Needed: the middle bone of a robot thumb, 20 a year, for indoor use. Its lower pin is the x axis; z runs to the tip; mm.

- Lower joint: 3 mm pin, bushes 3 x 4.5 x 3. The fork leaves x = -2.9 to 6.3 free, but for a land round the pin on each eye, 6.5 across and 0.25 high; its eyes have a radius of 7.8.
- Two 0.9 mm cords turn the link at x = 4.4, radius 7.2. One must be drawn taut by 3 mm.
- Upper joint: 3 mm pin at z = 48. The tip's hub fills x = ±5.9, radius 6.6.
- Two more cords pass at x = -4.4, from a drum of radius 6 at z = 0 to one of radius 6 at z = 48, and cross half way.
- A guard sits on the face x = -9, with a 2.2 mm screw at z = 11 and a 3 mm peg at z = 28.
- Worst load: about 39 N sideways at z = 61, briefly; a third of it lasts.

The sideways push decides this link. Just above the hub everything passes through a neck 5 mm wide, because cords run on both sides of it. At z = 8.3 the moment is 39 x 52.7 = 2055 N mm. With a neck 12 mm deep that gives 2055 / (12 x 5² / 6) = 41 MPa, against about 48 for sintered PA12. A depth of 10 would reach 49 and break.

Above the neck, a 4.8 mm post and a gusset spread the load into two side walls, 2.7 mm thick, which end in the eyes for the tip's pin. On the side of the crossing cords the post carries only a slim rib, tapering to 2 mm, since they close in on it.

The hub holds a bush in each end and a groove for its cords. One cord ends under an M2 screw in a well, which draws both taut. Printing makes the link whole; bush seats and eyes are reamed afterwards.

The model, in FreeCAD:

```python
"""Thumb middle link."""

import math
import FreeCAD as App
import Part
from FreeCAD import Vector

SIDES = (-1, 1)
GAP = 0.4  # between printed faces that move
PLAY = 0.2  # between printed faces that sit together
TIGHT = 0.04  # finished seats of pins and bearings are this much under what is pressed into them; they are printed with stock, and reamed
RUN_OUT = 0.5
LEAD_IN = 0.3
PILOT = {2: 1.6, 2.2: 1.8, 2.9: 2.3}  # for thread-forming screws
PIN_D = 3
FINGER_BUSH = (3, 4.5, 3)
CORD_D = 0.9  # tendons and coupling cords: pre-stretched polyethylene braid, 1300 N
EYE_D = 1.3
ANCHOR_L, ANCHOR_W, ANCHOR_RISE, KNOT_D = 3.6, 3, 1.4, 2.4  # a coupling cord passes through a lug in its groove, with a knot on either side
GROOVE_W, LIP = 1.4, 0.6  # a drum's groove, and its rim over the middle of the cord
KNOT_ON_DRIVEN = 45  # degrees from the fingertip's side toward the back: no cord unwinds as far
TAKE_UP_L, TAKE_UP_WELL, TAKE_UP_OUT, TAKE_UP_X = 6, 4.4, 3.7, 0.3  # an M2 screw draws each pair of coupling cords taut: its well, and its axis beyond the drum's cord and lane
TAKE_UP_ANGLE, TAKE_UP_AT, TAKE_UP_FLOOR = 52, 7, 9  # it lies along the tangent at this angle; there its head, half way along its 3 of travel, and the well's floor
FINGER_HALF, FORK_HALF, HUB_OUT, HUB_IN, LANE = 9, 6.3, 5.9, 2.5, 4.4
BIG_R = 7.2
SMALL_R = 6
BIG_RIM, SMALL_RIM = BIG_R + LIP, SMALL_R + LIP
THRUST_D, THRUST_H = 6.5, 0.25  # a land on each eye of a fork, which guides the hub and shuts in its bush
POST_D = 4.4
THUMB_MIDDLE_L = 48
THUMB_POST_Z = 11
THUMB_WEB, THUMB_RIB = (6, 17), 1  # the middle link's neck: half its depth, and its height; half the top of the rib on its post, between the coupling cords
THUMB_PLATE = ((3.8, 6), (5, 13), (5, 34), (3.2, 42.5))  # half height, z
GUARD_PEG_Z = 28
GUARD_PEG_D = 3
X, Y = Vector(1, 0, 0), Vector(0, 1, 0)


def sin(degrees):
    return math.sin(math.radians(degrees))


def cos(degrees):
    return math.cos(math.radians(degrees))


def side_view(corners, x0, x1):
    """An outline in y and z, extruded from x0 to x1; corners are (y, z), or (y, z, radius) where they are rounded."""
    points = [Vector(x0, c[0], c[1]) for c in corners]
    solid = Part.Face(Part.makePolygon(points + points[:1])).extrude(X * (x1 - x0))
    for y, z, radius in (c for c in corners if len(c) == 3):
        middle = Vector((x0 + x1) / 2, y, z)
        solid = solid.makeFillet(radius, [e for e in solid.Edges if (e.CenterOfMass - middle).Length < 1e-4])
    return solid


def both_sides(half):
    return [*half, *[(-u, *rest) for u, *rest in reversed(half)]]


def boss(d, at, way, length):
    return Part.makeCylinder(d / 2, length, at, way)


def bore(part, d, at, way, depth):
    return part.cut(boss(d, at, way, depth))


def seat(part, d, at, way, depth):
    """A bore with a lead-in at its mouth."""
    part = bore(part, d, at, way, depth)
    return part.cut(Part.makeCone(d / 2 + LEAD_IN, d / 2, LEAD_IN, at, way))


def bearing_seat(part, size, at, way, relief):
    """A reamed seat for a bush or a ball bearing, with a shoulder that touches the outer ring only."""
    part = seat(part, size[1] - TIGHT, at, way, size[2])
    part = bore(part, size[1] + PLAY, at + way * size[2], -way, RUN_OUT)
    return bore(part, max(size[1] - 1.6, size[0] + 2 * LEAD_IN), at, way, size[2] + relief)


def groove(part, x, r, knot):
    """A cord's groove round a drum; coupling cords are knotted at a lug in it."""
    start = Vector(x - GROOVE_W / 2, 0, 0)
    ring = boss(2 * (r + LIP + 0.2), start, X, GROOVE_W).cut(boss(2 * r - CORD_D, start, X, GROOVE_W))
    part = part.cut(ring)
    lug = Part.makeBox(ANCHOR_W, ANCHOR_L, 2 * ANCHOR_RISE, Vector(x - ANCHOR_W / 2, -ANCHOR_L / 2, r - ANCHOR_RISE))
    part = part.fuse(lug.rotated(Vector(), X, -knot)).removeSplitter()
    eye = boss(EYE_D, Vector(x, -ANCHOR_L / 2, r), Y, ANCHOR_L)
    part = part.cut(eye.rotated(Vector(), X, -knot))
    for s in SIDES:
        room = boss(KNOT_D, Vector(x, s * (ANCHOR_L + KNOT_D) / 2 - KNOT_D / 2, r), Y, KNOT_D)
        part = part.cut(room.rotated(Vector(), X, -knot))
    return part


def hub(part, x0, x1, r, lane):
    """A link's hub at the origin: a drum for coupling cords, with a bush in each end."""
    part = part.fuse(boss(2 * (r + LIP), Vector(x0, 0, 0), X, x1 - x0)).removeSplitter()
    part = groove(part, lane, r, KNOT_ON_DRIVEN)
    part = bearing_seat(part, FINGER_BUSH, Vector(x0, 0, 0), X, x1 - x0)
    return bearing_seat(part, FINGER_BUSH, Vector(x1, 0, 0), -X, 0)


def cheek(part, side, z, rim):
    """One eye of a fork, with the pin's hole."""
    inner = Vector(side * FORK_HALF, 0, z)
    part = part.fuse(boss(2 * rim, inner, X * side, FINGER_HALF - FORK_HALF))
    part = part.fuse(boss(THRUST_D, inner, X * -side, THRUST_H)).removeSplitter()
    return seat(part, PIN_D - TIGHT, Vector(side * FINGER_HALF, 0, z), X * -side, FINGER_HALF - FORK_HALF + THRUST_H)


def take_up_line(side, z, r, fixed):
    """The take-up screw of the drum in this lane: the underside of its head, the way that it is driven, and the way from the drum to it."""
    along = -1 if fixed else 1
    way = Vector(0, -cos(TAKE_UP_ANGLE), along * sin(TAKE_UP_ANGLE))
    out = Vector(0, sin(TAKE_UP_ANGLE), along * cos(TAKE_UP_ANGLE))
    return Vector(side * (LANE + TAKE_UP_X), 0, z) + out * (r + TAKE_UP_OUT) + way * TAKE_UP_AT, way, out


def take_up(part, *drum):
    """One of two coupling cords runs on through its lug, and ends in an eye under the head of a screw: driven in, this draws both taut."""
    head, way, out = take_up_line(*drum)
    floor = head + way * (TAKE_UP_FLOOR - TAKE_UP_AT)
    part = bore(part, TAKE_UP_WELL, floor, -way, 2 * TAKE_UP_FLOOR)
    part = seat(part, PILOT[2], floor, way, TAKE_UP_L)
    a = floor - X * (drum[0] * TAKE_UP_X + GROOVE_W / 2)
    b = a + X * GROOVE_W
    slot = Part.Face(Part.makePolygon([a, b, b - out * TAKE_UP_OUT, a - out * TAKE_UP_OUT, a]))
    return part.cut(slot.extrude(-way * (TAKE_UP_FLOOR - ANCHOR_L)))


THUMB_DRUM = (1, 0, BIG_R, False)

plates = []
for s in SIDES:
    plate = side_view(both_sides(THUMB_PLATE), s * FORK_HALF, s * FINGER_HALF)
    plates.append(cheek(plate, s, THUMB_MIDDLE_L, SMALL_RIM))
link = plates[0].fuse(plates[1])
link = bore(link, 2 * (BIG_RIM + GAP), Vector(-FINGER_HALF, 0, 0), X, 2 * FINGER_HALF)
for solid in (
    boss(POST_D + 0.4, Vector(-FORK_HALF, 0, THUMB_POST_Z), X, 2 * FORK_HALF),
    side_view(both_sides([(POST_D / 2, THUMB_POST_Z), (THUMB_RIB, THUMB_WEB[1])]), -FORK_HALF, -HUB_IN),
    side_view(both_sides([(THUMB_WEB[0], 5), (*THUMB_WEB, 1.5)]), -HUB_IN, HUB_IN),
    side_view([(-4, BIG_RIM + 1), (5, BIG_RIM + 1), (5, 20, 2), (-3, 20, 2)], HUB_IN - 0.8, FORK_HALF),
):
    link = link.fuse(solid).removeSplitter()
link = hub(link, -HUB_IN, HUB_OUT, BIG_R, LANE)
link = take_up(link, *THUMB_DRUM)
link = bore(link, PILOT[2.2], Vector(-FINGER_HALF, 0, THUMB_POST_Z), X, 7)
link = bore(link, GUARD_PEG_D + PLAY, Vector(-FINGER_HALF, 0, GUARD_PEG_Z), X, FINGER_HALF - FORK_HALF)

result = link.removeSplitter()
Part.show(result)
```
